The cuff of a therapy glove closes under the wrist by lapping two cloth flaps, and this piece holds the lap shut.

It is sewn to the inner face of the outer flap, whose free end is 32 mm wide with 9 mm corner radii. Take that free end as datum: the fastening's middle lies 20 mm back from it, on the flap's centreline, and its near edge must stay at least 5 mm away from it. It meets the loop-pile face of the inner flap, which is at least 30 mm wide there and runs on by some 23 mm for larger wrists, tapering to 24 mm.

Expect a pull of 25 N along the lap if someone tugs the air hose. The wearer opens it with the other hand, several times a day. It lies near the skin and is washed with the glove. 20,000 a year.

Loop pile is already there on the inner flap, so a patch of hook tape closes the cuff anywhere along the spare length without a buckle. Near the end of that length it would overhang a flap that tapers to 24 mm by 4 to 5 mm on the side toward the elbow, where its bare hooks would rub the wrist's skin. I don't accept that, so I ask the inner flap's designer to draw it 30 mm wide to its end before the flaps are cut, with the 6 mm added on that side. The patch is drawn to suit that flap: its 28 mm then lie on loop pile with 1 mm to spare on each side. To clear the 24 mm end instead, a patch on the centreline could be only 18 mm wide, and a 25 N pull would load it with 5.4 N/cm² in shear, over half as much again.

I make it 28 mm across the flap and 26 mm along it. That leaves 2 mm of the 32 mm flap free on each side, and its front edge 7 mm from the free end, where fingers can get under the flap to peel it. The area is about 7.2 cm², so a 25 N pull is 3.5 N/cm² in shear, the figure to choose the tape grade by.

The tape is 1 mm thick. Its corners have a 3 mm radius: square ones would lift first in use and in the wash, and would scratch. It is a flat blank cut on a steel-rule die.

CAD program (OpenSCAD, mm):

```openscad
// Cuff patch. Its origin is the middle of its hook face, which looks up; x runs across the flap, and y along it to the free end, 20 mm away.

$fn = 96;

TAPE_T = 1;
CUFF_PATCH = [28, 26];  // hook tape
PATCH_R = 3;

module patch(size) {
    translate([0, 0, -TAPE_T])
        linear_extrude(TAPE_T)
            offset(r = PATCH_R)
                square([size[0] - 2 * PATCH_R, size[1] - 2 * PATCH_R], center = true);
}

patch(CUFF_PATCH);
```
